Two camera stands share one flat foot on the robot's turning arm. Camera aim depends on it, so it may not tilt by more than 0.05 degrees under their weight.

Datum is the column's axis at the arm's top face; x points forward, sizes in mm.

- Arm below: 48 wide, reaching x = 175, with M6 threads at x = 100 and 160, y = ±13.
- Tall stand above, 1.5 kg with two cameras, its centre of mass near y = −85: its base covers x 41.5 to 135, y −102 to −60. M6 holes at x = 50, 72, 94 and 116, y = −75.
- Low stand above: base x 105 to 175, y 34 to 94. M6 holes at x = 128 and 152, y = 48 and 74.
- Camera leads rise out of the column. Keep a 50 radius round its axis open.
- The deck lies 10 below datum. A stop button on it starts at radius 250; stay inside that.

One per robot, 25 a year, indoors.

One flat plate puts both stands on a common face, so their cameras start out level with each other. It is laser-cut from 5 mm 6061, with every hole in the same cut, then tumbled and painted.

The outline is a step. On the low stand's side it starts at x = 82. On the tall stand's side it runs back to x = 25, but only beyond y = −45, which leaves the column and its leads free. Its farthest corner is about 217 mm from the axis, inside the button.

The tall stand's weight acts 61 mm outside the arm. With 15 N there and 108 mm of plate width, the tilt is 15 × 61² / (2 × 69,000 × 1,125) = 0.00036 rad, or about 0.02 degrees.

All twelve holes are 6.6 mm for M6. The plate stands 14 mm or more past both bases, except at the tall stand's outer face, where it ends flush, and its corners are rounded to 5 mm.

The part in FreeCAD (millimetres):

```python
"""Head foot."""

import FreeCAD as App
import Part
from FreeCAD import Vector

FOOT_T = 5
FOOT_OUTLINE = [(190, 108), (82, 108), (82, -45), (25, -45), (25, -102), (170, -102), (190, -82)]
FOOT_SCREWS = [(x, y) for x in (100, 160) for y in (-13, 13)]
UPRIGHT_FEET = [(x, -75) for x in (50, 72, 94, 116)]
BOX_FEET = [(x, y) for x in (128, 152) for y in (48, 74)]
CLEAR = {3: 3.4, 4: 4.5, 5: 5.5, 6: 6.6, 8: 9}

points = [Vector(x, y, 0) for x, y in FOOT_OUTLINE]
outline = Part.Face(Part.makePolygon(points + points[:1]))
t = FOOT_T

piece = outline.extrude(Vector(0, 0, t))
corners = [e for e in piece.Edges if e.BoundBox.ZLength > t / 2]
piece = piece.makeFillet(5, corners)

holes = [
    Part.makeCylinder(CLEAR[6] / 2, t + 2, Vector(x, y, -1))
    for x, y in FOOT_SCREWS + UPRIGHT_FEET + BOX_FEET
]
piece = piece.cut(Part.makeCompound(holes))

result = piece
Part.show(result)
```
